- The contents of a bench drying cabinet must be seen through this wall, one on the left and one on the right.
- Floor and top: their facing surfaces are 488.5 mm apart; the pane stands on the floor. The top is laid on the two panes before it is cemented to the end frames, and has 1.5 mm of room above it there.
- End frames: their edges are 280 mm apart, and behind each edge the frame is hollow for at least 20 mm. Sealant fills the first 10 mm of each hollow and must reach the pane there.
- Across the thickness, measured from the cabinet's mid-plane: backing ribs end at 143.5 mm, outer lips and frame skirts begin at 147 mm. Flexible sealant needs 1 mm of this, on the outside.
- Mass: 0.5 kg at most, as one person lifts the cabinet.
- Load: only a hand that wipes or steadies it.
- Rooms of 5 to 40 °C; water and neutral detergent, no solvents.
- 4,000 a year.

Clear, light and hard to break: that points to polycarbonate. The slot is 3.5 mm wide and the sealant takes 1 mm, which leaves 2.5 mm for the pane.

- Mass is 300 x 488.5 x 2.5 mm x 1.2 g/cm³ = 0.44 kg, within the limit. Glass of the same size would weigh 0.92 kg. The price is a surface that scratches more easily and bars solvents.
- The height of 488.5 mm fills the space between floor and top. It needs no play, since the top settles on the panes before its cement sets.
- The length of 300 mm spans the 280 mm between the frames and laps 10 mm into each, as deep as the sealant.
- It is a flat rectangle without holes, since sealant and ribs hold it along its edges. The corners have a 2 mm radius.

It is routed from sheet, which needs no mould and keeps the sheet's clear faces. Both sides of the cabinet take the same pane.

The part in build123d (millimetres):

```python
"""Side pane, drawn lying flat about the middle of its outer face: X runs along the cabinet's depth, Y up, Z into the cabinet."""

from build123d import *

HEIGHT = 635
DECK_Z = 132
WALL = 3
FRAME_Y = 25
FRONT_D = 45
REAR_D = 25
MID_Y = 200                             # middle of the chamber
SPAN = 2 * (MID_Y - FRAME_Y) - FRONT_D - REAR_D     # between the frames
BOND = 1                                # the sealant's thickness, which also takes up the mouldings' scatter
PANE_T = 2.5
PANE_LAP = 10
FLOOR_SET = WALL + BOND
TOP_SET = WALL + 1.5 * BOND
FLOOR_Z, TOP_Z = DECK_Z + FLOOR_SET, HEIGHT - TOP_SET
SIDE_PANE = (SPAN + 2 * PANE_LAP, TOP_Z - FLOOR_Z - 2 * WALL)
PANE_R = 2


class Slab(BasePartObject):
    """A plain block from z0 to z1."""

    def __init__(self, size, z0, z1, radius=0, mode=Mode.ADD):
        with BuildPart() as slab:
            with BuildSketch(Plane.XY.offset(z0)):
                RectangleRounded(*size, radius) if radius else Rectangle(*size)
            extrude(amount=z1 - z0)
        super().__init__(slab.part, mode=mode)


with BuildPart() as pane:
    Slab(SIDE_PANE, 0, PANE_T, PANE_R)

result = pane.part
```
